The open sides of an underwater vehicle need a guard near the bow, so that a quay edge or the ship's side can't swing in under a thruster nozzle whose lowest point is 412 mm above the side sill. The guard stands on the sill, which is 50 mm wide, and takes a sideways knock of 5 kN at its top; at its middle line the thruster's jet leaves through the same opening from about 520 mm above the sill. It must survive seawater at 4500 m, and the yearly need is two, one a side.

A post up to the top rail would be stiffer, but it would stand in the jet. I let it end free at 500 mm: that is 88 mm above the nozzle's lowest point and below the jet at the post's middle, though its aft edge just brushes the stream.

As a cantilever it sees 5 kN × 0.5 m = 2.5 kN·m at the sill. The sill allows only 50 mm across, so I gain strength lengthwise: a 50 × 100 × 8 box has 30.7 cm³ in the weak direction and is stressed to 82 MPa, which welded 6061 bears with a modest margin.

It is sawn from stock and welded down. Its top stays open, so the sea fills it and can't crush it. Of the two 13 mm cross holes, 60 mm from the ends, the lower one drains it on deck, down to 54 mm above the sill; the upper one isn't needed.

The model, in CadQuery:

```python
"""Stanchion. x runs up from the sill's top, y across the sill and z along it."""

import cadquery as cq

FLOOD_D, FLOOD_IN = 13, 60  # cross holes: diameter, and distance from each end
STANCHION = (50, 100, 8)
STANCHION_H = 500

w, h, wall = STANCHION

post = (
    cq.Workplane("YZ")
    .rect(w, h)
    .rect(w - 2 * wall, h - 2 * wall)
    .extrude(STANCHION_H)
    .copyWorkplane(cq.Workplane("XY", origin=(0, 0, h / 2)))
    .pushPoints([(FLOOD_IN, 0), (STANCHION_H - FLOOD_IN, 0)])
    .hole(FLOOD_D)
)

result = post
```
